- Bridges from a copper post to one end of an evaporation boat, in high vacuum.
- Datum: the hole in the boat's tab, 4.5 mm across. The tab is 10 mm wide and lies on top of this part.
- A 16 x 16 x 4 mm copper plate presses the tab down, under an M4 x 10 screw.
- The post's top is 16 mm square, with an M5 thread 35 mm sideways from the datum. The M5 x 16 screw comes from above, and the thread is 12 mm deep.
- Current 200 A, 2 minutes in 10; about 60 W of heat flows from boat to post.
- The boat is changed about every ten runs.
- 40 a year.

Both joints pass 200 A through bare faces, so the arm is a plain flat bar with both contact faces fly-cut. It is 16 mm wide, like post and clamp plate, and 51 mm long, so each end covers its partner fully.

At 6 mm thick the narrowest section, beside the 5.5 mm post hole, is 10.5 x 6 = 63 mm², or 3.2 A/mm². The heat drops about 60 x 0.035/(390 x 96e-6) = 56 K on its way to the post.

The boat's screw goes into an M4 thread cut right through the arm. That gives nearly 6 mm of thread in soft copper and leaves no blind pocket to trap air. The post's hole has 0.5 mm of play for lining up the boat. Copper is OFHC, milled from bar.

CAD program (build123d, mm):

```python
"""Electrode arm."""

from build123d import *

CLEAR = {2: 2.4, 3: 3.4, 4: 4.5, 5: 5.5, 6: 6.6, 8: 9}
PORT_OFFSET = -35
ELECTRODE_XY = -PORT_OFFSET
ELECTRODE_W = 16
ARM_T = 6
UP = (Align.CENTER, Align.CENTER, Align.MIN)

with BuildPart() as arm:
    with Locations((ELECTRODE_XY / 2, 0)):
        Box(ELECTRODE_XY + ELECTRODE_W, ELECTRODE_W, ARM_T, align=UP)
    Hole(2)  # M4
    with Locations((ELECTRODE_XY, 0)):
        Hole(CLEAR[5] / 2)

result = arm.part
```
